When the mains contactor opens, a break contact in a clip-on block closes the generator's start circuit; this slider works that contact and shows at the block's front that the contactor is open. In mm forward of the block's seat, contactor open: the carrier's front edge lies at -0.5, with a socket 3 wide that widens to 4.2 at a depth of 4.5 and ends at 6.5; the closed contact's bridge lies from 12.2 to 12.8, with a 4 wide waist between 5.2 ears, and a 3.5 mm spring 7 long pushes it forward with 1.2 N; the cap lies from 31.5 to 33 and has a 3.3 x 6.3 window. The carrier draws the slider 8 rearward in a well 8.6 wide, between edge rails 4.1 apart, yet the block must pull off by hand; 500 are needed a year.

The slider has to snap into the carrier and come out again, so it ends in two springy prongs. They are 0.85 mm thick and bend 0.4 mm over 4.9 mm, a strain of 1.5 x 0.85 x 0.4 / 4.9² = 2%. That favours unfilled PA6 over a glass-filled grade. The barbs' backs slope 12.5° off square: steep enough to draw the slider along, yet they yield to a firm pull. They sit 0.3 mm beyond the socket's ledge, so they latch when the block is pressed on. The window's front sill stands 1.8 mm clear of the closed bridge. With the 0.3 mm of play, the contact therefore opens after 2.1 mm and ends with a gap of 5.9 mm. The window is wider at the rear, where the bridge's ears go through. A 3 x 6 mm flag lies flush with the cap while the contactor is open, and its chamfers help it find the window. The mould parts in the middle plane without slides.

A crossbar makes the block take the slider with it. The well is open at the rear, and the flag passes 1 mm clear of the fixed contacts' blades, which begin 4 mm either side of the middle. Without the bar, the case would pull off and leave the slider on the carrier, and a loose block would drop it. The bar lies under the cap, 3 mm wide and 10 mm long in the direction of the flag's 6 mm, from 28.7 to 31.2 forward of the seat. The blades have their fronts at 14.6, so a pulled block comes 14.1 mm forward before the bar catches 1 mm of each and the prongs let go. At full stroke the bar stays 6.1 mm clear of them. The blades go in before the slider, and the bridge and its spring after it, from the rear.

The model, in FreeCAD:

```python
"""Single auxiliary plunger."""

import math
import FreeCAD as App
import Part
from FreeCAD import Vector

DRAFT = 0.5
CONTROL_CLAMP_T = 0.8
COVER_TOP = 116
CARRIER_TOP = 115.5
COUPLING_W = 3
COUPLING_NECK = 4.5
COUPLING_DEPTH = 6.5
SINGLE_AUX_W = 12
SINGLE_AUX_FLAG = (3, 6)
AUX_H = 33
AUX_CLAMP_Z = 13
AUX_WALL = 1.5
AUX_WIPE = 1.8
AUX_BRIDGE = (4, 16, 0.6)
PLUNGER_T = 4
FLAG_CHAMFER = 0.6
CROSSBAR = (3, 10, 2.5)  # width, length and depth; it reaches 1 over the blade of each fixed contact
AUX_SEAM = AUX_H - AUX_WALL
AUX_HEADROOM, PRONG_BACK = 0.3, 0.1  # the plunger's play under its cap and behind the carrier's ledges, and the rise of its barbs' backs
AUX_TIP_T = 0.5
AUX_SPRING_FITTED = 7
AUX_BLADE_Z = AUX_CLAMP_Z + CONTROL_CLAMP_T
AUX_BRIDGE_Z = AUX_BLADE_Z - 2 * AUX_TIP_T  # the face with the tips
SIDES = (1, -1)


def slab(x0, x1, z0, z1):
    """A block as thick as the plunger."""
    return Part.makeBox(x1 - x0, PLUNGER_T, z1 - z0, Vector(x0, -PLUNGER_T / 2, z0))


def prism(points, way):
    return Part.Face(Part.makePolygon(points + points[:1])).extrude(way)


def flag_section(y):
    """The flag's outline at y, narrowed by the draft from the parting plane."""
    inset = abs(y) * math.tan(math.radians(DRAFT))
    slant = inset * (math.sqrt(2) - 1)
    u = SINGLE_AUX_FLAG[0] / 2
    half = [(u - inset, -3 + inset), (u - inset, -FLAG_CHAMFER - slant), (u - FLAG_CHAMFER - slant, -inset)]
    points = [Vector(x, y, AUX_H + z) for x, z in half + [(-x, z) for x, z in reversed(half)]]
    return Part.makePolygon(points + points[:1])


def crossbar_section(y):
    """The crossbar's outline at y, narrowed by the draft from the parting plane."""
    inset = abs(y) * math.tan(math.radians(DRAFT))
    u, high = CROSSBAR[0] / 2 - inset, AUX_SEAM - AUX_HEADROOM - inset
    low = AUX_SEAM - AUX_HEADROOM - CROSSBAR[2] + inset
    points = [Vector(x, y, z) for x, z in ((-u, low), (u, low), (u, high), (-u, high))]
    return Part.makePolygon(points + points[:1])


def pocket_section(low, high, y):
    """A pocket's rounded outline at y, narrowed by the draft from the plunger's face."""
    r = 0.5
    u = 2.6 - r
    inner = r - (PLUNGER_T / 2 - abs(y)) * math.tan(math.radians(2))
    arcs = []
    for x, z, start in ((u, high - r, 0), (-u, high - r, 90), (-u, low + r, 180), (u, low + r, 270)):
        angles = [math.radians(start + turn) for turn in (0, 45, 90)]
        arcs.append([Vector(x + inner * math.cos(a), y, z + inner * math.sin(a)) for a in angles])
    edges = []
    for arc, following in zip(arcs, arcs[1:] + arcs[:1]):
        edges.append(Part.Arc(*arc).toShape())
        edges.append(Part.LineSegment(arc[2], following[0]).toShape())
    return Part.Wire(edges)


def aux_plunger():
    """Its two prongs snap into the carrier. Their nearly square backs draw it along, and give to a firm pull by hand.
    Its flag, chamfered to find the window, shows while the contactor is open.
    Its crossbar catches the fixed contacts' blades, so that the block takes it along."""
    half, t, foot, top = SINGLE_AUX_W / 2 - AUX_WALL - 0.4, PLUNGER_T / 2, CARRIER_TOP - COVER_TOP, AUX_SEAM - AUX_HEADROOM
    flag_l = SINGLE_AUX_FLAG[1]
    waist, back = AUX_BRIDGE[0] / 2 + 0.1, COUPLING_NECK + AUX_HEADROOM
    prong = [(-0.9, 0), (-0.05, 0), (-0.05, back), (0.4, back + PRONG_BACK), (0.4, COUPLING_NECK + 0.6), (-0.2, COUPLING_DEPTH - 0.3), (-0.9, COUPLING_DEPTH - 0.3)]

    # flag
    flag = Part.makeLoft([flag_section(0), flag_section(flag_l / 2)], True, True)
    flag = flag.fuse(Part.makeLoft([flag_section(0), flag_section(-flag_l / 2)], True, True))
    for side in SIDES:
        corner = [(side * (flag_l / 2 - FLAG_CHAMFER), AUX_H), (side * flag_l / 2, AUX_H), (side * flag_l / 2, AUX_H - FLAG_CHAMFER)]
        # carried past the flag's end and top
        corner[1:2] = [(side * (flag_l / 2 - FLAG_CHAMFER), AUX_H + 1), (side * (flag_l / 2 + 1), AUX_H + 1), (side * (flag_l / 2 + 1), AUX_H - FLAG_CHAMFER)]
        flag = flag.cut(prism([Vector(-SINGLE_AUX_W, y, z) for y, z in corner], Vector(2 * SINGLE_AUX_W, 0, 0)))

    # body and prongs
    prongs = [prism([Vector(side * (COUPLING_W / 2 + x), -t, foot - z) for x, z in prong], Vector(0, 2 * t, 0)) for side in SIDES]
    # the crossbar's two arms, which stand on the body's faces
    arms = [Part.makeLoft([crossbar_section(side * t / 2), crossbar_section(side * CROSSBAR[1] / 2)], True, True) for side in SIDES]
    plunger = slab(-half, half, foot, top).multiFuse([flag] + prongs + arms).removeSplitter()

    # window for the bridge and its spring
    sill = AUX_BRIDGE_Z + AUX_WIPE
    seat = AUX_BRIDGE_Z - (AUX_BRIDGE[2] + AUX_SPRING_FITTED)
    plunger = plunger.cut(slab(-waist, waist, seat, sill).fuse(slab(-waist - 0.6, waist + 0.6, seat, seat + 3.5)))
    plunger = plunger.fuse(Part.makeCone(1.3, 1.3 - 0.8 * math.tan(math.radians(15)), 0.8, Vector(0, 0, seat)))

    # pockets
    for low, high in ((foot + 1.3, seat - 1.3), (sill + 1.3, AUX_H - 4.5)):
        for side in SIDES:
            plunger = plunger.cut(Part.makeLoft([pocket_section(low, high, side * t), pocket_section(low, high, side * 0.8)], True, True))
    return plunger.removeSplitter()


result = aux_plunger()
Part.show(result)
```
